- Job: keep a stacker's moving carriage cable taut while the lifting chains beside it stretch over the years.
- A fixed steel bar, 20 mm thick, has an upright 17 mm hole. The part slides in it without grease. Datum: the bar's underside.
- The 7 mm cable comes up from below, passes through the part and goes on upward. An M16 × 1.5 cable gland with a 6 mm thread grips it at the lower end.
- A compression spring, 25 mm outside and 21.8 mm inside, sits under the bar. It is 66 mm long at rest and pushes the part down with 22 to 45 N.
- The cable may draw the part up by 40 mm, then it must stop. It must also stop at the bottom.
- Chilled, damp air. 200 a year.

Acetal slides on steel without grease and does not rust, and 45 N hardly loads it. At 200 a year it is turned from rod.

The outside steps do most of the work. A 15.96 mm shank runs in the 17 mm hole. At 40 mm below the bar it grows to 20 mm, and that shoulder is the upper stop. The 20 mm body also guides the spring, with 0.9 mm of clearance. A 28 mm flange carries the spring's lower end.

A groove near the top takes a 16 mm circlip, which lands on the bar as the lower stop.

The cable passes a 10 mm bore. This leaves 2.6 mm of wall at the groove, where 45 N over 103 mm² is under 0.5 MPa. The foot is threaded M16 × 1.5 for 14 mm, with 6 mm of wall round it, so the gland turns in fully.

The model, in build123d:

```python
"""Tension sleeve."""

import math
from build123d import *

CLIP = {6: (5.7, 0.7, 0.8), 16: (15.2, 1, 1.1), 20: (19, 1.2, 1.3), 25: (23.9, 1.2, 1.3)}  # DIN 471: groove diameter, ring, groove width
PIN_PLAY = 0.04
GLAND_THREAD = 16
BAR_T = 20
TENSION_TRAVEL, TENSION_SLEEVE, TENSION_FLANGE, TENSION_BORE = 40, (16, 20), (28, 16), 10  # the carriage cable's tensioner
TENSION_FITTED = 66
UP = (0, 0, 1)
FORE = (1, 0, 0)
NEAR = (0, -1, 0)
CUT = Mode.SUBTRACT


def outline(plane, corners):
    """A closed sketch through corners (u, v) or (u, v, radius)."""
    spots, legs = [Vector(c[0], c[1]) for c in corners], []
    for k, (corner, spot) in enumerate(zip(corners, spots)):
        back, on = (spots[k - 1] - spot).normalized(), (spots[(k + 1) % len(spots)] - spot).normalized()
        radius, half = corner[2] if len(corner) > 2 else 0, math.acos(max(back.dot(on), -1)) / 2
        reach = radius / math.tan(half)
        legs.append((spot + back * reach, spot + (back + on).normalized() * (radius / math.sin(half) - radius) if radius else None, spot + on * reach))
    with BuildSketch(plane) as sketch:
        with BuildLine():
            for (start, middle, end), following in zip(legs, legs[1:] + legs[:1]):
                if middle is not None:
                    ThreePointArc(start, middle, end)
                if (following[0] - end).length > 1e-6:
                    Line(end, following[0])
        make_face()
    return sketch.sketch


def turned(profile, mode=Mode.ADD, place=Location()):
    """A profile of (radius, z) revolved about the z axis of a place."""
    revolve(place * outline(Plane.XZ, profile), axis=Axis.Z.located(place), mode=mode)


def at(point, way=UP, across=None):
    """A place whose z axis points along way."""
    return Location(Plane(point, x_dir=across or (FORE if abs(way[0]) < 0.9 else NEAR), z_dir=way))


def rounds(d, points, way, length, mode=Mode.ADD):
    with Locations(*[at(p, way) for p in points]):
        Cylinder(d / 2, length, align=(Align.CENTER, Align.CENTER, Align.MIN), mode=mode)


def holes(d, points, way, depth):
    rounds(d, points, way, depth, CUT)


TENSION_FOOT, TENSION_THREAD = -TENSION_FITTED - TENSION_FLANGE[1], 14

(shank, body), rim, bore = [d / 2 for d in TENSION_SLEEVE], TENSION_FLANGE[0] / 2, TENSION_BORE / 2
groove, _, width = CLIP[TENSION_SLEEVE[0]]
top, shank = BAR_T + width + 3, shank - PIN_PLAY / 2
with BuildPart() as sleeve:  # slides in the anchor bar; a gland in its foot grips the cable, which the spring keeps taut as the chains stretch
    turned([(bore, TENSION_FOOT), (rim, TENSION_FOOT), (rim, -TENSION_FITTED), (body, -TENSION_FITTED), (body, -TENSION_TRAVEL), (shank, -TENSION_TRAVEL), (shank, BAR_T - 0.1), (groove / 2, BAR_T - 0.1),
            (groove / 2, BAR_T - 0.1 + width), (shank, BAR_T - 0.1 + width), (shank, top - 1), (shank - 1, top), (bore, top)])
    holes(GLAND_THREAD, [(0, 0, TENSION_FOOT)], UP, TENSION_THREAD)

result = sleeve.part
```
